A long shaft takes the drive of a robot's last axis through its forearm. Positions in mm, from the rear:

- 0 to 28: gear wheel's hub, bore 18, with a 6 mm keyway.
- 30 to 46 and 1425 to 1441: needle bearings without inner rings, for an 18 mm journal.
- 735.5: middle of a plain bronze bush, 20 long, bore 18.15.
- 1443 to 1465: mitre gear's hub, bore 18, with a 6 mm keyway.

Bearings and bush sit in a tube that turns at its own speed; between them its bore is 23 mm. The shaft carries 26 Nm at peak and runs at up to 1470 rpm, in oil at both ends. It slides in from one end through all the bearings. 80 a year.

The needles run straight on the shaft, so it must be hard and ground where they sit. Ground, hardened 18 mm shafting is sold that way. It is sawn to 1465 mm and stays one diameter throughout, so it slides through bearings and bush from either end.

Each end gets a keyway 6 mm wide, 18 mm long and 3.5 mm deep, and a 0.5 mm ground lead-in that spares the needle seals.

Torsion is 16 × 26 Nm / (π × 18³) = 23 MPa, and about twice that at a keyway. The shaft winds up by 2.6° between its keys at peak.

Over the 1395 mm between needle bearings it would whirl near 1130 rpm, below its running speed. The bush halves the span and raises that about four times, to 4500 rpm.

The part in build123d (millimetres):

```python
"""J6 shaft. z runs forward along it, and its rear end lies at z = -275."""

from typing import NamedTuple
from build123d import *

def on_x(x, y=0, z=0, way=1):
    return Plane((x, y, z), x_dir=(0, 1, 0), z_dir=(way, 0, 0))


class Gear(NamedTuple):
    module: float
    teeth: int
    start: float  # the teeth, along the hub
    end: float
    length: float
    bore: float
    hub: float
    key: tuple
    holes: tuple = ()  # lightening holes: diameter and circle's radius

    @property
    def r(self):
        return self.module * self.teeth / 2


PLAY = 0.04
PRESS = 0.03
LEAD_IN = 0.5
KEY_6 = (6, 6, 3.5)
KEY_8 = (8, 7, 4)
KEY_LENGTH = 18
ELBOW_BACK = -178
J4_WHEEL = Gear(3, 84, 14, 30, 30, 60 - PRESS, 80, KEY_8, (50, 82))  # keyed, and pressed on up to the bearing: no driver would reach a set screw
J5_WHEEL = Gear(3, 72, 0, 16, 28, 40, 62, KEY_8, (42, 68))
J6_WHEEL = Gear(3, 72, 0, 16, 28, 18, 42, KEY_6, (48, 62))
J4_WHEEL_X = -184
J5_WHEEL_X = -217
J6_WHEEL_X = -247
J4_TUBE, J5_TUBE, J6_SHAFT = (60, 46, -214, 750), (40, 23, -245, 1166), (18, 0, -275, 1190)  # journals, bore, from, to
J4_BODY, J5_BODY = (66, -146, 710), (41, -185, 1108)  # each tube is thicker between its journals, so that a bearing goes on at its own end only
SEAL_RAMP = (0.8, 2)
NEEDLES = {"HK1816": (18, 24, 16), "HK4020": (40, 47, 20)}
J4_SEAL = (65, 85, 8)
CUT = Mode.SUBTRACT


def turned(profile, plane=Plane.XY, mode=Mode.ADD):
    """Revolves corners (radius, height) about the plane's z."""
    with BuildSketch(Plane(plane.origin, x_dir=plane.x_dir, z_dir=-plane.y_dir)) as section:
        Polygon(*anticlockwise(profile), align=None)
    revolve(section.sketch, Axis(plane.origin, plane.z_dir), mode=mode)


def anticlockwise(corners):
    area = sum(a[0] * b[1] - a[1] * b[0] for a, b in zip(corners, corners[1:] + corners[:1]))
    return corners if area > 0 else corners[::-1]


def drill(*patterns):
    cuts = []
    for holes in patterns:
        r = holes.core / 2
        head, sunk = holes.sunk[0] / 2, holes.sunk[1]
        mouth = [(head, 0), (head, -sunk), (holes.d / 2, -sunk)] if sunk else [(head, 0), (holes.d / 2, holes.d / 2 - head)] if head else [(holes.d / 2, 0)]
        point = [(r, -holes.depth)] * (r < holes.d / 2) + [(r, -holes.drilled)] * (holes.drilled > holes.depth) + [(0, -holes.drilled - 0.6 * r)]
        with BuildPart(mode=Mode.PRIVATE) as tool:
            turned([(0, 0), *mouth, (holes.d / 2, -holes.depth), *([(0, -holes.depth)] if holes.through else point)])
        cuts += [place * tool.part for place in holes.places]
    if cuts:
        add(cuts, mode=CUT)


def key_on(key, d, middle, length=KEY_LENGTH, mode=Mode.ADD):
    """A key on a shaft's +x side, or its seat."""
    with BuildSketch(on_x(d / 2 - key[2], 0, middle)) as outline:
        SlotOverall(length, key[0] - PLAY * (mode == Mode.ADD), rotation=90)
    extrude(outline.sketch, key[1], mode=mode)


def key_middles(shaft):
    """Along the forearm: under the wheel, and at the front end."""
    return {J4_TUBE: (J4_WHEEL_X - J4_WHEEL.length / 2, J4_TUBE[3] - 18), J5_TUBE: (J5_WHEEL_X - J5_WHEEL.length / 2, J5_TUBE[3] - 13), J6_SHAFT: (J6_WHEEL_X - J6_WHEEL.length / 2, J6_SHAFT[3] - 12)}[shaft]


def shaft_profile(shaft):
    """Journals with lead-ins, and the body between them. The J4 tube has a hardened and plunge-ground track for its seal, and a seat for the needle bearing inside."""
    outside, bore, start, end = shaft
    r, a = outside / 2, bore / 2
    edge = 0.3 if shaft is J5_TUBE else LEAD_IN
    rear, front = [(r - edge, start), (r, start + edge)], [(r, end - edge), (r - edge, end), (a, end)]
    if shaft is J6_SHAFT:
        return [(a, start), *rear, *front]
    body, first, last = J4_BODY if shaft is J4_TUBE else J5_BODY
    if shaft is J5_TUBE:
        return [(a, start), *rear, (r, first), (body / 2, first), (body / 2, last), (r, last), *front]
    (_, cup, width), track, shoulder = NEEDLES["HK4020"], J4_SEAL[0] / 2, ELBOW_BACK + J4_SEAT
    return [(a, start + width), (cup / 2, start + width), (cup / 2, start + LEAD_IN), (cup / 2 + LEAD_IN, start), *rear, (r, shoulder), (track - SEAL_RAMP[0], shoulder), (track, shoulder + SEAL_RAMP[1]), (track, first),
            (body / 2, first + 1), (body / 2, last - LEAD_IN), (body / 2 - LEAD_IN, last), (r, last), *front]


def drive_shaft(shaft, key, *holes):
    with BuildPart() as part:
        turned(shaft_profile(shaft))
        for middle in key_middles(shaft):
            key_on(key, shaft[0], middle, mode=CUT)
        drill(*holes)
    return part.part


J4_SEAT = 12  # the rest of the bearing pilots the gear case

result = drive_shaft(J6_SHAFT, KEY_6)
```
